Neighbouring coils in a servo motor work in pairs, and a flat conductor joins each pair in series. It carries 11 A continuously.

- It connects two wire ends that stand parallel to the motor's axis at radius 73.34 mm, 30 degrees apart. They are stripped to 1.5 mm and soldered with an iron.
- The ends may be a few tenths off their places when the link is lowered on, and both must enter at once.
- Another live wire stands between them at radius 75.03, 3.7 degrees from the middle.
- A bare bar on the same level reaches out to radius 65.7.
- Keep 2.5 mm from both.
- The layer has room for 0.9 mm of thickness.
- The motor is varnished afterwards and runs hot.
- 72,000 a year.

A straight strip between the two ends would pass close to the live wire, so the link bows inward. Its arc is 2.5 mm wide at a radius of 69.95. That leaves 3 mm to the bar inside it and about 3.1 mm to the wire outside. The gap to the bar needs its extra 0.5 mm: with both wire ends 0.3 mm too far in, and the play in the eyes, the link can sit about 0.4 mm nearer, which still leaves 2.6 mm. An arc 3 mm wide, with the same outer edge, would leave only 2.1 mm.

It is stamped from 0.8 mm copper strip: 11 A over 2 mm2 is 5.5 A/mm2. Short tabs 4.6 mm wide lead out to the eyes and leave 1.4 mm of copper on each side.

The eyes are 1.8 mm, so solder has 0.15 mm a side to fill round the stripped wire. A closer hole would hardly go over two ends that are both a little off. On the side that meets the wires, each eye has a mouth coined to 2.4 mm, which catches an end up to 0.45 mm off centre. The die coins before it blanks, since the mouth lies near the tab's edge.

CAD program (FreeCAD, mm):

```python
"""Coil link. Puts two neighbouring coils in series; it bows inward, clear of the lead that stands between its eyes."""

import math
import FreeCAD as App
import Part
from FreeCAD import Vector

SLOTS = 12
WIRE_PITCH = 1.56
FIRST_ROW = 71.6
FIRST_LAYER = 8.07
LAYER_TURNS = (7, 7, 7, 7, 5, 5)
END_Y = -FIRST_LAYER - (len(LAYER_TURNS) - 1) * WIRE_PITCH
END_R = math.hypot(FIRST_ROW, END_Y)
TOOTH_ANGLE = 360 / SLOTS
CREEPAGE = 2.5  # between any two bare conductors
LINK_SHIFT = 0.5  # room for a link to sit nearer the bar, when its wire ends are too far in and the eyes have play
FILM_ID = 114.4
BAR_T, BAR_W, LINK_W, TAB_W = 0.8, 6, 2.5, 4.6
EYE = 1.8
EYE_MOUTH = 2.4
BAR_R = FILM_ID / 2 + CREEPAGE + BAR_W / 2
LINK_R = BAR_R + BAR_W / 2 + CREEPAGE + LINK_SHIFT + LINK_W / 2


def polar(radius, angle):
    a = math.radians(angle)
    return Vector(radius * math.cos(a), radius * math.sin(a), 0)


def plate(curves):
    wire = Part.Wire([curve.toShape() for curve in curves])
    return Part.Face(wire).extrude(Vector(0, 0, BAR_T))


def eye_mouths(bar):
    """The eyes' edges on the side that faces the coils."""
    return [edge for edge in bar.Edges if edge.isClosed() and edge.BoundBox.ZMax < BAR_T / 2]


root = LINK_R + (TAB_W - LINK_W) / 2 + 0.4
half = TOOTH_ANGLE / 2
inner, outer = LINK_R - LINK_W / 2, LINK_R + LINK_W / 2
bow = plate([
    Part.Arc(polar(outer, -half), polar(outer, 0), polar(outer, half)),
    Part.Arc(polar(outer, half), polar(LINK_R, half) + polar(LINK_W / 2, half + 90), polar(inner, half)),
    Part.Arc(polar(inner, half), polar(inner, 0), polar(inner, -half)),
    Part.Arc(polar(inner, -half), polar(LINK_R, -half) + polar(LINK_W / 2, -half - 90), polar(outer, -half)),
])

r = TAB_W / 2
tab = plate([
    Part.LineSegment(Vector(root, -r, 0), Vector(END_R, -r, 0)),
    Part.Arc(Vector(END_R, -r, 0), Vector(END_R + r, 0, 0), Vector(END_R, r, 0)),
    Part.LineSegment(Vector(END_R, r, 0), Vector(root, r, 0)),
    Part.Arc(Vector(root, r, 0), Vector(root - r, 0, 0), Vector(root, -r, 0)),
])
tabs = [tab.rotated(Vector(0, 0, 0), Vector(0, 0, 1), angle) for angle in (-half, half)]

link = bow.multiFuse(tabs).removeSplitter()
for angle in (-half, half):
    link = link.cut(Part.makeCylinder(EYE / 2, BAR_T + 2, polar(END_R, angle) - Vector(0, 0, 1)))
link = link.Solids[0]
link = link.makeChamfer((EYE_MOUTH - EYE) / 2, eye_mouths(link))

result = link
Part.show(result)
```
